- Job: hold up the middle of the steel bar behind a mobile robot's rear bumper, where the floor plate doesn't reach.
- Datum: the floor under the drive axle; x across, y rearward, z up.
- Rear wall of the chassis: 8 mm steel plate from y = 341 to 349, lower edge at z = 36, reaching x = ±93.
- Bumper bar: 5 mm steel on edge, lower edge at z = 36. Its outer face is at y = 378 in the middle and 374.5 at x = ±124.
- Load: 1,430 N forward when the robot backs into a wall at full torque, centred at z = 43.5.
- Nothing may hang below z = 30.
- Indoor use, painted with the chassis.
- 800 a year.

The wall and the bar end at the same height, so one flat plate under both can join them without a bend. I laser-cut it from 5 mm S235 and weld it to both lower edges. It lies from z = 31 to 36, above the limit.

The push acts 10 mm above the plate's middle. Over at least 198 mm of width that bends it with 1430 × 10 / (198 × 5²/6) = 17 MPa, so mild steel is ample.

The plate widens from 198 mm at the wall to 248 mm at the bar, to hold a longer piece of the bar. Its rear edge follows the bar's slight bow and stops 1.5 to 2 mm inside the outer face, which leaves a step for the weld. The corners are rounded to 4 mm.

The model, in build123d:

```python
"""Bumper stay. x and y are as in the brief; z = 0 is the plate's underside, 31 mm above the floor."""

from build123d import *

RAIL_X = 82
RAIL_T = 5
CHEEK_Y = 341
BACKING_KINK = 46
BACKING_FOOT = [(80, 330), (124, 366), (124, 373), (BACKING_KINK, 376)]  # the last three are the stay's corners toward the bumper bar, at +x; the first isn't used here


def both_sides(points):
    """An outline from its half at +x, given from -y to +y."""
    return [*points, *((-x, y) for x, y in reversed(points))]


def outline(points, radii=0):
    """A sketch through corners, rounded all alike or each by its own radius."""
    radii = radii if isinstance(radii, list) else [radii] * len(points)
    area = sum(a[0] * b[1] - b[0] * a[1] for a, b in zip(points, points[1:] + points[:1]))
    with BuildSketch() as sketch:
        Polygon(*(points if area > 0 else points[::-1]), align=None)
        for point, r in zip(points, radii):
            if r:
                fillet(sketch.vertices().sort_by_distance((*point, 0))[0], r)
    return sketch.sketch


with BuildPart() as stay:
    extrude(outline(both_sides([(RAIL_X + RAIL_T + 12, CHEEK_Y), *BACKING_FOOT[1:]]), 4), RAIL_T)

result = stay.part
```
